- Under a small oil pump's shelf, this piece steadies the corner between shelf and post.
- The shelf is one 5 mm sheet folded to a right angle, with a 5 mm inside radius. Datum: the inside corner. The level leg runs 155 mm out and the upright leg 115 mm down; both are 186 mm wide.
- Screws come through the level leg 55 mm out from the datum, 65 mm apart along the fold. The gap between them is free.
- Load: pump and oil, 60 N, about 100 mm out, with the pump's vibration.
- Indoors, oil drips possible.
- 40 a year.

Strength is not the question: 60 N at 100 mm would stress the bare fold by only about 8 MPa. The piece is there to stop the shelf from nodding as the pump runs.

A flat triangle does that. It reaches 135 mm out and 100 mm down, most of both legs, and stands between the two screws. It is 5 mm thick like the shelf, so both sides of the weld heat alike.

It is laser-cut from S235, welded under the shelf and painted with it. The corner is clipped by 8 mm, which clears the fold's 5 mm radius. The tips are left 6 mm blunt to hold a weld.

The model, in FreeCAD:

```python
"""Shelf gusset. The origin is the shelf's inside corner; x runs out under the level leg, y down the upright leg."""

import FreeCAD as App
import Part
from FreeCAD import Vector

GUSSET_TOE = 6
SHELF_GUSSET_L = 135
SHELF_GUSSET_H = 100
length = SHELF_GUSSET_L
height = SHELF_GUSSET_H
t = 5
toe = GUSSET_TOE
clip = 8

outline = Part.makePolygon([
    Vector(clip, 0, 0),
    Vector(length, 0, 0),
    Vector(length, toe, 0),
    Vector(toe, height, 0),
    Vector(0, height, 0),
    Vector(0, clip, 0),
    Vector(clip, 0, 0),
])

result = Part.Face(outline).extrude(Vector(0, 0, t))
Part.show(result)
```
